Seven soft rolls that grip rings, and an upright divider beside them, must lift out of a drawer as one pad. This piece is the pad's floor.

Datum: the drawer's inner side wall.
- End walls are 119 mm apart. The floor beneath is flat.
- The rolls cover the first 54.6 mm from the datum.
- The divider is a 4 mm board whose faces are 55.1 and 59.1 mm from the datum. At mid-length its foot has a tenon 40 mm long and 1.5 mm deep.
- A tray lining starts at 59.6 mm.
- A screw head, 5 mm across and centred 57.1 mm from the datum, stands 2.1 mm out of the front wall. The pad must pass it vertically.
- Load: 300 g at most. Out of sight and dry.
- 50,000 a year.

This is a hidden flat floor that has to hold glue and a tenon, so it is die-cut chipboard. At 1.5 mm it is exactly as thick as the tenon is deep, and the pad sits flat.

The card measures 118.2 x 58.7 mm. That leaves 0.4 mm at each end and at the side wall, so it drops in freely, and its other edge is flush with the divider's far face.

In that edge, a notch 40.4 mm long and 4 mm deep takes the divider's tenon. Because it is open, the die has no narrow slot to punch. The front corner is cut away by 2.1 x 5 mm, which lets the card pass the screw head with 0.4 mm to spare when the pad is lifted.

The part in OpenSCAD (millimetres):

```openscad
// Roll card. Floor of the lift-out ring pad. Its edge at y = 0 is notched for the divider's tenon, and to pass the screw's head.

$fn = 96;

DRAWER_L = 127;
DRAWER_W = 122.2;
CLOTH = 0.5;
BOARD = 3;
BASE_T = 1.5;
TENON = 40;
JOINT_PLAY = 0.4;
RIM = BOARD + 2 * CLOTH;
INNER_L = DRAWER_L - 2 * RIM;
INNER_W = DRAWER_W - 2 * RIM;
DIVIDER_W = 5;
HALF_W = (INNER_W - DIVIDER_W) / 2;
SCREW_HEAD_H = 2.1;
NOTCH_L = SCREW_HEAD_H + JOINT_PLAY;
CARD_W = HALF_W + DIVIDER_W - CLOTH - JOINT_PLAY;

module card() {
    linear_extrude(BASE_T)
        difference() {
            translate([0, -CARD_W / 2])
                square([INNER_L - 2 * JOINT_PLAY, CARD_W], center = true);
            square([TENON + JOINT_PLAY, 2 * (DIVIDER_W - 2 * CLOTH)], center = true);
            translate([INNER_L / 2, 0])
                square([2 * NOTCH_L, 2 * DIVIDER_W], center = true);
        }
}

card();
```
